Two parallel bars carry the fuel tank of a petrol drone. Please design the bar; the aircraft uses two, so 60 a year.

Datum: the middle of the bar's axis.
- It spans two landing hoops of 30 mm tube, whose axes are 641 mm apart. Each hoop has a 9 mm hole on the bar's axis. A saddle washer, 3 mm thick at its thinnest, makes a flat seat for the bar's end.
- The tank's floor lies 9.5 mm above the axis. Two straps, 1.5 mm thick, pass round tank and bar, with one layer between the two.
- A light tray with 4.5 mm holes hangs against the underside, held 85 mm either side of the middle.

Take 350 N, spread evenly, as the worst load: a full tank at a 2 g landing. There is vibration, rain and the odd splash of petrol.

The space under the tank, less the strap's 1.5 mm, allows a radius of 8 mm, so I take 16 mm round rod. It also gives the straps a smooth turn.

The bending moment is 350 N × 605 mm / 8 = 26 N m at the middle. The weakest sections are the tray's tapped holes, which open on the stretched underside. There the moment is 24 N m and about 280 mm³ of section is left, so the stress is near 90 MPa. 6061-T6 yields at about 276 MPa, and weighs a third of steel.

The rod is sawn to 604.9 mm: the hoop spacing less one tube diameter and two washers. Each end is tapped M8, 20 mm deep, so one screw through the hoop holds it and nothing sticks out sideways. The two M4 threads for the tray are 7 mm deep. Rod needs no other machining.

The model, in CadQuery:

```python
"""Tank bearer. The origin is the middle of one end, z runs along the bar, and +x points down in the aircraft."""

import math
import cadquery as cq


def cos(degrees):
    return math.cos(math.radians(degrees))


PITCH = {3: 0.5, 4: 0.7, 5: 0.8, 6: 1, 8: 1.25}
POST_R = 370
HOOP_D = 30
HOOP_Y = POST_R * cos(30)
BEARER_D = 16
BEARER_THREAD = 20
SADDLE_T = 3
BEARER_L = 2 * (HOOP_Y - HOOP_D / 2 - SADDLE_T)
FUEL_TRAY_SCREW = 85
BEARER_TAP = 7


def hole(body, d, start, plane, depth):
    drill = cq.Workplane(plane, origin=start).circle(d / 2).extrude(-depth)
    return body.cut(drill)


def tapped(body, m, start, plane, depth):
    """A blind thread, drilled three pitches deeper."""
    body = hole(body, m, start, plane, depth)
    return hole(body, m - PITCH[m], start, plane, depth + 3 * PITCH[m])


BEARER_TAPS = [(BEARER_D / 2, 0, BEARER_L / 2 + side * FUEL_TRAY_SCREW) for side in (-1, 1)]  # for the fuel tray

bearer = cq.Workplane("XY").circle(BEARER_D / 2).extrude(BEARER_L)
bearer = tapped(bearer, 8, (0, 0, 0), "YX", BEARER_THREAD)
bearer = tapped(bearer, 8, (0, 0, BEARER_L), "XY", BEARER_THREAD)
for at in BEARER_TAPS:
    bearer = tapped(bearer, 4, at, "YZ", BEARER_TAP)

result = bearer
```
